- Steadies the upper end of a fixed gear pin in a servo's aluminium case.
- Datum: floor of the seat in the case, measured downward.
- Seat: 4 mm across (JS7), 1.5 deep, open below.
- Pin: hardened steel, 2.01 ±0.002 across. It enters from below as the case is closed and ends 0.3 to 0.5 from the floor, with a 0.15 chamfer; it doesn't turn.
- The gear on the pin has its end face at 1.8 on one pin and 1.9 on the other, and may touch the bush.
- Load: up to 170 N sideways, reversing, in grease.
- Two per servo, so 4,000 a year.

The pin touches only about a millimetre of length up here, and 0.85 mm when it is at its shortest. At 170 N that is some 80 to 100 MPa, reversing, and directly in the aluminium it would wear the hole. A bush spreads the load over its 4 mm outside, which brings the case down to about 35 MPa.

I turn it from C360 brass bar, which cuts cleanly and runs well against a steel gear. The outside is 4.01 ±0.004 mm for a light press, with a 0.3 chamfer at the end that goes in first. With the seat's own ±0.006 the interference lies between 0 and 0.02, so the bush also gets retaining compound. The bore is 2.03 mm and the press closes it by about 0.004, so the pin slides in with some 0.016 of play, and a 0.2 chamfer at the lower mouth catches it as the case comes down.

The length is 1.7 mm. The bush stands 0.2 proud of the case, so the gear meets brass and not aluminium, and at least 0.1 of end play remains.

The part in FreeCAD (millimetres):

```python
"""Pin bush. Its lower mouth is at z = 0; its upper end, at z = 1.7, meets the floor of the seat."""

import FreeCAD as App
import Part
from FreeCAD import Vector

LEAD_IN = 0.3  # chamfer of the outside, at the end that goes in first
BUSH_D = 4
BUSH_L = 1.7
BUSH_BORE = 2.03
BUSH_EDGE = 0.2
LIGHT_PRESS = 0.01

outer_r = (BUSH_D + LIGHT_PRESS) / 2
bore_r = BUSH_BORE / 2

# half section in the XZ plane, turned about Z
profile = Part.makePolygon([
    Vector(bore_r + BUSH_EDGE, 0, 0),
    Vector(outer_r, 0, 0),
    Vector(outer_r, 0, BUSH_L - LEAD_IN),
    Vector(outer_r - LEAD_IN, 0, BUSH_L),
    Vector(bore_r, 0, BUSH_L),
    Vector(bore_r, 0, BUSH_EDGE),
    Vector(bore_r + BUSH_EDGE, 0, 0),
])
bush = Part.Face(profile).revolve(Vector(0, 0, 0), Vector(0, 0, 1), 360)

result = bush
Part.show(result)
```
